When a barn robot backs over a hump, something has to slide on the concrete before its steel floor plate does. The plate's underside is 50 mm above the ground and has two M8 threads 80 mm apart, on a line across the travel, 310 mm behind the drive axle. The part must still clear the foot of a 10 % ramp while the drive wheels stand on the level. At worst it bears 2.8 kN, on wet and gritty concrete, and it must be easy to replace. One goes into each robot, 200 a year.

Polyethylene slides on wet concrete, doesn't rust and costs little, so the skid is a milled HDPE block of 120 by 63.5 by 15 mm. Its face then stands 35 mm above the ground. The two long edges are bevelled by 4 mm, so the face ends 338 mm behind the axle, where a 10 % ramp has risen 33.8 mm. That leaves about 1 mm, and a block 2 mm thicker would scrape.

Flat on the concrete, the face would spread the 2.8 kN over some 6,150 mm², which is 0.46 MPa. On the crown of a hump only a strip of it bears: one 10 mm wide that runs through both counterbores has some 860 mm² and takes 3.3 MPa, still far below the 20 MPa or more at which HDPE yields. The two screws sit in counterbores 18 mm wide and 8 mm deep, with 7 mm of plastic left under their washers. With a washer and a button head in place, 2 mm can wear away before metal touches the floor. Two screws from below release it.

The part in build123d (millimetres):

```python
"""Skid. z points to the floor."""

import math
from build123d import *

UP = (Align.CENTER, Align.CENTER, Align.MIN)
CLEAR = {3: 3.4, 4: 4.5, 5: 5.5, 6: 6.6, 8: 9, 10: 11, 12: 13.5}
SKID = (120, 63.5, 15)
SKID_SCREWS = 80
SKID_BEVEL = 4
SKID_LAND = 7
SKID_COUNTERBORE = 18


def pair(pitch, x=0, y=0, turn=0):
    """Two places about x, y, on a line at that angle."""
    return [(x + u, y + v) for u, v in circle(pitch / 2, 2, turn)]


def circle(radius, count, first=0):
    """Places evenly spaced on a circle."""
    return [polar(radius, first + k * 360 / count) for k in range(count)]


def polar(radius, angle):
    return radius * math.cos(math.radians(angle)), radius * math.sin(math.radians(angle))


with BuildPart() as skid:
    Box(*SKID, align=UP)
    chamfer(skid.edges().filter_by(Axis.X).group_by(Axis.Z)[-1], SKID_BEVEL)
    with Locations((0, 0, SKID[2])), Locations(*pair(SKID_SCREWS)):
        CounterBoreHole(CLEAR[8] / 2, SKID_COUNTERBORE / 2, SKID[2] - SKID_LAND)

result = skid.part
```
